- If control of a robot's shoulder is lost, this pad catches the swinging arm, once, and is then renewed. Two per robot, 1,600 a year.
- Energy: 98 J, at 50 mm from the shoulder axis.
- Travel: 4.5 mm after first contact; beyond that the arm strikes the base.
- In front: a steel block, radius 43 to 56 mm from the axis; its outside leans in to 55 mm at the top. It stands from 27 mm to 4 mm below the floor of the roof pocket described below.
- Behind: a milled face on the arm.
- Above: a pocket in the arm's roof, 24 mm (radial) × 16.3 mm (along the arc) × 2 mm deep. From its floor down to the nearest fixed part is 27 mm.
- An M4 countersunk screw from above reaches 13.5 mm below the pocket's floor.
- Dry, 5 to 50 °C, some grease.

Stopping 98 J in 4 mm takes a mean force of 98/0.004 = 24.5 kN. So the pad has to yield at about that force, neither much earlier nor much later. Steel would hardly yield and would pass a far higher peak to the arm. A soft rubber could let the arm through to the base.

PA6 suits the force while it is dry and at room temperature. The face that meets the block is about 11 × 22 mm, or 242 mm², as the block's round outside stops short of the pad's outer edge. So the mean pressure is 101 MPa, around where such nylon begins to crush. That it gives 4 mm is an estimate, still to be tested.

Nylon that has drawn moisture from the air is much softer, and at 50 °C softer still: it crushes at half that pressure or less. The travel then takes up at most 12.25 kN × 4.5 mm = 55 J, and the arm strikes the base with the other 43 J or more. So PA6 misses the need, and no pad of it may be fitted.

The pad must be milled from unfilled PEEK instead, which draws hardly any moisture and at 50 °C still crushes at about 110 MPa. On 242 mm² that is 26.6 kN, which stops 98 J in 3.7 mm. This too is an estimate. Before any are fitted, moist pads must be tested at 50 °C for the travel, and dry ones at 5 °C for the highest force on the arm.

The pad is a plain block milled from plate, 12 × 16 × 26 mm. The 16 mm length lies along the blow and leaves 0.3 mm of play in the pocket. The 26 mm height clears the fixed part below by 1 mm. An M4 thread 15 mm deep in the top takes the screw, which only keeps the pad from dropping.

The model, in build123d:

```python
"""Stop pad. z = 0 is its underside; its top, at z = 26, lies against the pocket's floor. x is radial, y runs along the blow."""

from dataclasses import dataclass
from build123d import *

DOWN = (Align.CENTER, Align.CENTER, Align.MAX)
TOP = (0, 0, 1)
PITCH = {3: 0.5, 4: 0.7, 5: 0.8, 6: 1, 8: 1.25}  # ISO 262 coarse threads


@dataclass(frozen=True)
class Holes:
    """A pattern of like holes in one face."""

    out: tuple  # the way out of that face
    level: float  # where the face lies on that axis
    places: list  # the two other coordinates, in the order x, y, z
    d: float
    depth: float
    kind: str = "drilled"  # or "tapped", "reamed"
    through: bool = False
    counterbore: tuple = ()  # diameter, depth
    countersink: float = 0

    def mouths(self, above=0):
        axis = [abs(v) for v in self.out].index(1)
        return [(*p[:axis], self.level + above * self.out[axis], *p[axis:]) for p in self.places]

    def seats(self, above=0):
        """Where screws or pins stand, so far above the face."""
        return [Plane(mouth, z_dir=self.out).location for mouth in self.mouths(above)]

    @property
    def core(self):
        return self.d - PITCH[self.d]

    @property
    def drilled_depth(self):
        return self.depth + (3 * PITCH[self.d] if self.kind == "tapped" and not self.through else 0)


STOP_PAD = (12, 16, 26)
STOP_PAD_TAP = Holes(TOP, STOP_PAD[2], [(0, 0)], 4, 15, "tapped")


def add_holes(*patterns):
    """Cuts hole patterns in the part being built. Threads are plain, at their major diameter."""
    for holes in patterns:
        with Locations(*holes.seats()):
            Cylinder(holes.d / 2, holes.depth, align=DOWN, mode=Mode.SUBTRACT)
            if holes.drilled_depth > holes.depth:
                Cylinder(holes.core / 2, holes.drilled_depth, align=DOWN, mode=Mode.SUBTRACT)
            if holes.counterbore:
                Cylinder(holes.counterbore[0] / 2, holes.counterbore[1], align=DOWN, mode=Mode.SUBTRACT)
            if holes.countersink:
                Cone(0, holes.countersink / 2, holes.countersink / 2, align=DOWN, mode=Mode.SUBTRACT)


def stop_pad_outline():
    with BuildSketch() as outline:
        Rectangle(*STOP_PAD[:2])
    return outline.sketch


with BuildPart() as pad:
    extrude(stop_pad_outline(), amount=STOP_PAD[2])
    add_holes(STOP_PAD_TAP)

result = pad.part
```
